Could you do the upper skin of the hood on a robot's cantilever arm? It keeps fertiliser dust off a belt drive and a trolley, and it is what the customer sees first.

Origin: the hood's back edge, level with the arm's top face; lengths go forward, heights up. Inside there is a servo whose top is at 361 high, 65 forward. When the trolley is fully out, a bend of cables stands 319 high at 1,370 forward. At the nose, a belt pulley reaches 1,514 forward at its farthest adjustment, at heights from 80 to 116. The hood should come down in front of the arm's end to 20 below the arm's top face.

Two flat side sheets, 296 mm apart inside, will be cut to whatever profile you choose and joined to your edges. A flat back sheet closes the rear. No loads beyond handling. Sixty a year.

One sheet can be roof and nose together, so no seam crosses the top, where dust and water would get in. I take 1.5 mm DC01, which rolls easily, laser cut to a strip 296 wide that fits between the sides.

The servo sets the height. The roof's outside is at 368, so its inside clears the servo by 5.5 mm. The pulley sets the length: at 1,520 overall the sheet passes it by about 3 mm when the belt is fully drawn out.

The nose is rolled to an outer radius of 280. The cable bend limits that radius: at 280 it keeps about 13 mm of air, while at 330 it would touch the sheet. A sharp fold would clear the cables too, but it would leave a square corner over the pallet.

From the curve the sheet drops straight for 108 mm, to 20 below the arm's top face. The strip is about 1,790 long before rolling.

The model, in CadQuery:

```python
"""Hood top. The origin is at the back edge on the roof's outside, 368 above the arm's top face; forward is -x, up is +z."""

import cadquery as cq

BEAM_W = 60
BEAM_X = 110
ARM_W = 2 * BEAM_X + BEAM_W
HOOD_L = 1520
HOOD_H = 388
HOOD_R = 280
HOOD_T = 1.5
HOOD_BAR_T = 8
HOOD_W = ARM_W + 2 * HOOD_BAR_T  # inside


def make_hood_top():
    return (
        cq.Workplane("XZ")
        .moveTo(0, 0)
        .lineTo(HOOD_R - HOOD_L, 0)
        .tangentArcPoint((-HOOD_L, -HOOD_R), relative=False)
        .lineTo(-HOOD_L, -HOOD_H)
        .lineTo(HOOD_T - HOOD_L, -HOOD_H)
        .lineTo(HOOD_T - HOOD_L, -HOOD_R)
        .tangentArcPoint((HOOD_R - HOOD_L, -HOOD_T), relative=False)
        .lineTo(0, -HOOD_T)
        .close()
        .extrude(HOOD_W / 2, both=True)
    )


result = make_hood_top()
```
